A scroll pump's shaft turns at 3,300 rpm and drives the orbiting scroll round a circle of 2.5 mm radius, true within 0.005 mm. From the front face of the main bearing (17 mm bore, 17.5 mm wide, with a shim of about 1 mm ahead of it), the scroll's bearing of the same size lies 9.65 to 27.15 mm forward; backward come spacers to 21.5 mm, two balance weights to 56.5 mm, a rotor sleeve to 87.5 mm and a third, identical weight turned half round to 105 mm, weights and sleeve of 16 mm bore, then a 12 mm bearing from 112 to 120 mm. The scroll pulls outward with 284 N and forward with 680 N, the front weights pull 568 N the opposite way and the rear one 284 N with the scroll, the hub with the main bearing must slide on by hand, and 3,000 shafts are needed a year.

The throw must be true within 0.005 mm, so shaft and pin are one piece of 42CrMo4, turned about two axes 2.5 mm apart, with the bearing seats ground.

The outward load turns with the shaft and always presses on the same spot of the inner rings. The two 17 mm rings need no press fit: their seats are 16.99 mm, so the hub slides on by hand, and the rings are clamped endwise. Nothing clamps the rear bearing's inner ring, so its seat is 12.01 mm, a light press fit. The pin ends 0.2 mm inside its bearing, so that a washer and an M5 screw grip the ring. An M15x1 thread behind the third weight clamps the rest against the 22 mm collar.

Two keyways, 5 mm wide, lie on opposite sides, so one kind of weight serves both ends.

Bending peaks in the middle of the front weights, at 284 × (57.4 − 8.75) = 13,800 N·mm. Beside the keyway a round core of 13 mm remains, which sees 32 × 13,800/(π × 13³) = 64 MPa, low for this steel even with thrust added.

The model, in FreeCAD:

```python
"""Crankshaft."""

import math
import FreeCAD as App
import Part
from FreeCAD import Vector

LEAD = 0.5


def slope(degrees):
    return math.tan(math.radians(degrees))


THROW = 2.5
TIP_GAP = 0.15
FACE_X = 83
B3203 = (17, 40, 17.5, 24)
B6001 = (12, 28, 8, 17.1)
NIP = 0.2
BIG_SEAT = B3203[0] - 0.01
REAR_SEAT = B6001[0] + 0.01
ORBIT_T = 25
FRAME_L = 102
HUB_L = 69.5
HUB_SHOULDER = 2.5
COLLAR_D = 22
COLLAR_L = 5
PIN_TAP = 11
SHAFT_D = 16
SHIM_T = 1
SPACER_T = 2
THREAD_D = 15
NUT_H = 5
SHAFT_FIT = 0.03
WEIGHT_T = 17.5
SLEEVE_L = 31
KEY_B = 5
KEY_DEEP = 3
KEYS = [(47, 40, -90), (96, 12, 90)]
UNDERCUT_D = 16.6
UNDERCUT_W = 2
ORBIT_X = FACE_X + TIP_GAP
BACK_X = ORBIT_X + ORBIT_T
FLANGE_X = BACK_X + NIP
HUB_X = FACE_X + FRAME_L
NOSE_X = HUB_X - HUB_L
MAIN_X = NOSE_X + HUB_SHOULDER
PLATE_X = MAIN_X + B3203[2]
WEIGHT_X = PLATE_X + 2 * SPACER_T
SLEEVE_X = WEIGHT_X + 2 * WEIGHT_T
NUT_X = SLEEVE_X + SLEEVE_L + WEIGHT_T
REAR_X = NUT_X + NUT_H + 2


def turned(profile):
    """A solid of revolution about z, from (diameter, z) points."""
    points = [Vector(d / 2, 0, z) for d, z in profile]
    face = Part.Face(Part.makePolygon(points + points[:1]))
    return face.revolve(Vector(0, 0, 0), Vector(0, 0, 1), 360)


def ring(inner, outer, z0, z1):
    return turned([(inner, z0), (outer, z0), (outer, z1), (inner, z1)])


def tapped(d, pitch, depth, spare=2):
    """A blind tapped hole, down from z = 0."""
    core = d - pitch
    return turned([(0, 0), (d, 0), (d, -depth), (core, -depth), (core, -depth - spare), (0, -depth - spare - core / 2 * slope(20))])


SEAT_L, THREAD_Z, TAIL_Z, PIN_Z = WEIGHT_X - MAIN_X - 0.5, NUT_X - MAIN_X, REAR_X - MAIN_X, FLANGE_X - MAIN_X
PIN_END, TAIL_END = PIN_Z - B3203[2] + NIP, TAIL_Z + B6001[2]
SHAFT = [(COLLAR_D, -COLLAR_L), (COLLAR_D, -SHIM_T), (BIG_SEAT, -SHIM_T), (BIG_SEAT, SEAT_L - 0.5), (SHAFT_D - SHAFT_FIT, SEAT_L), (SHAFT_D - SHAFT_FIT, THREAD_Z - 2.5),
         (13.6, THREAD_Z - 2.5), (13.6, THREAD_Z - 0.5), (THREAD_D, THREAD_Z - 0.5), (THREAD_D, TAIL_Z - 0.6), (13.8, TAIL_Z), (REAR_SEAT, TAIL_Z),
         (REAR_SEAT, TAIL_END - 0.5), (REAR_SEAT - 1, TAIL_END)]
PIN = [(COLLAR_D, -COLLAR_L), (COLLAR_D, PIN_Z), (BIG_SEAT, PIN_Z), (BIG_SEAT, PIN_END + LEAD), (BIG_SEAT - 2 * LEAD, PIN_END)]
CENTRE_D, CENTRE_H = 4, 3.46


def key_seat(z, length, side):
    """A round-ended keyway along the shaft, from its floor outwards."""
    x, r = SHAFT_D / 2 - KEY_DEEP, KEY_B / 2
    low, high = z - length / 2 + r, z + length / 2 - r
    a, b = Vector(x, -r, low), Vector(x, -r, high)
    c, d = Vector(x, r, high), Vector(x, r, low)
    outline = Part.Wire([
        Part.LineSegment(a, b).toShape(),
        Part.Arc(b, Vector(x, 0, high + r), c).toShape(),
        Part.LineSegment(c, d).toShape(),
        Part.Arc(d, Vector(x, 0, low - r), a).toShape(),
    ])
    slot = Part.Face(outline).extrude(Vector(KEY_B, 0, 0))
    return slot.rotated(Vector(0, 0, 0), Vector(0, 0, 1), side)


shaft = turned([(0, -COLLAR_L), *SHAFT, (CENTRE_D, TAIL_END), (0, TAIL_END - CENTRE_H)])
shaft = shaft.cut(ring(UNDERCUT_D, COLLAR_D, -SHIM_T, UNDERCUT_W - SHIM_T)).removeSplitter()

pin = turned([(0, -COLLAR_L), *PIN, (0, PIN_END)]).translated(Vector(0, THROW, 0))
shaft = shaft.fuse(pin).removeSplitter()

hole = tapped(5, 0.8, PIN_TAP).rotated(Vector(0, 0, 0), Vector(1, 0, 0), 180)
shaft = shaft.cut(hole.translated(Vector(0, THROW, PIN_END)))

for z, length, side in KEYS:
    shaft = shaft.cut(key_seat(z, length, side))

result = shaft.removeSplitter()
Part.show(result)
```
